Each motor controller of a farm drone shows its state by a light under the flat top of its metal case, and this part lets the light out while keeping rain, dust and the evening's hosing from getting in. From the centre of the case's light hole, which is 8.4 mm wide at the top and narrows by 4° a side through a 2.5 mm wall, cooling fins 6 mm high begin 9 mm away on one side, the case's edge, rounded by 5 mm, lies 11 mm away on the other, and screw bosses stand 28 mm away to left and right. The crew must see it from the ground some metres off, and 16,000 are needed a year.

Light has to spread sideways as well as up, so the part is a low dome rather than a flush window. I mould it in tinted polycarbonate of a light-diffusing grade, which glows all over and takes knocks. In clear plastic, light coming up the plug's bore would leave the flat top no lower than 32° above level, and an eye 5 m off and 0.9 m above the light looks down at only 10°.

The dome is 13 x 32 mm and 3 mm high. It is narrow between the fins and the case's edge and long across them, where there is room. The fins stand 3 mm above it, so from their side it shows only from above or between them; low light gets out on the other three sides. Its flat underside gives a broad face for bonding round the hole, and that bond is the seal. The sides slope at 15° and the top edge is rounded by 1.5 mm, so water runs off.

A plug 8.3 mm wide, tapered like the hole, places the lens while the glue sets. It is hollow, with a 5 mm bore that leaves 2.5 mm of plastic above it, so the light meets no thick lump and the moulding has no heavy core to sink.

The model, in CadQuery:

```python
"""Light lens."""

import cadquery as cq

ESC_WALL = 2.5

outline = cq.Sketch().rect(13, 32).vertices().fillet(5)

lens = (
    cq.Workplane("XY")
    .placeSketch(outline)
    .extrude(3, taper=15)
    .faces(">Z")
    .edges()
    .fillet(1.5)
)

# A round boss that narrows from its foot by the draft.
post = cq.Workplane("XY").circle(8.3 / 2).extrude(-ESC_WALL, taper=4)
bore = (
    cq.Workplane("XY", origin=(0, 0, -ESC_WALL))
    .circle(5 / 2)
    .extrude(ESC_WALL + 0.5, taper=4)
)

result = lens.union(post).cut(bore)
```
